If the clamp of an insertion flowmeter is slack, 20 bar of gas pushes its 18 mm probe tube outward with 509 N, and this collar must stop the tube at the flat lower end of the fitting, which has an 18.5 mm bore; after a free slide of 260 mm it may strike with up to 132 J. It also joins the tube to the sensor tip, gas-tight: from the tip's top face as datum, the tip has a 15.5 mm bore and is 20.7 mm across at that face, and the tube begins 8 mm above, its end bored to 13.8 mm for a depth of 3.5 mm. Six thin wires and a silicone nozzle pass through the middle, the whole must pass a 23.4 mm hole, and 3,000 a year must stand gas at -40 to 100 °C without rusting.

The collar must be wider than the fitting's 18.5 mm bore and narrower than the 23.4 mm hole; 21.5 mm suits both. It is turned from 316L bar, which welds to the tube and tip and doesn't rust.

Its shoulder is flat out to 19.9 mm, then bevelled. The flat meets the fitting over 42 mm², so the steady 509 N presses at 12 MPa. The blow after a free slide is a harder case and must be tested.

Above the shoulder, 3 mm of plain 18 mm neck moves the tube's seam away from the face that lands on the fitting. Without it, the weld would lie in that corner.

A spigot at each end locates the parts for welding: 15.4 mm by 2 mm in the tip, and 13.75 mm by 3 mm in the tube. The 10 mm bore passes the wires and the nozzle, and leaves 1.9 mm of wall in the smaller spigot.

The part in OpenSCAD (millimetres):

```openscad
// Tube collar.

$fn = 96;

COLLAR_Z = 39;
TUBE_Z = 47;
TUBE_D = 18;
// the tube's end is bored to this for the collar's upper spigot
TUBE_SEAT = 13.8;
SPIGOT_L = 3;
WIRE_WAY = 10;
SPIGOT_D = TUBE_SEAT - 0.05;
TIP_D = 21.5;
TIP_BORE = 15.5;
COLLAR_H = 5;
COLLAR_L = TUBE_Z - COLLAR_Z;
COLLAR_LOWER = [[TIP_BORE - 0.1, -2], [TIP_BORE - 0.1, 0], [TIP_D - 0.8, 0], [TIP_D, 0.4]];
COLLAR_UPPER = [[TIP_D, COLLAR_H - 0.8], [TIP_D - 1.6, COLLAR_H], [TUBE_D, COLLAR_H], [TUBE_D, COLLAR_L],
                [SPIGOT_D, COLLAR_L], [SPIGOT_D, COLLAR_L + SPIGOT_L]];
eps = 0.01;

// The solid of a closed [diameter, height] profile.
module turned(profile) {
    rotate_extrude()
        polygon([for (p = profile) [p[0] / 2, p[1]]]);
}

difference() {
    turned(concat([[0, COLLAR_LOWER[0][1]]], COLLAR_LOWER, COLLAR_UPPER, [[0, COLLAR_L + SPIGOT_L]]));
    translate([0, 0, COLLAR_LOWER[0][1] - eps])
        cylinder(d = WIRE_WAY, h = COLLAR_L + SPIGOT_L - COLLAR_LOWER[0][1] + 2 * eps);
}
```
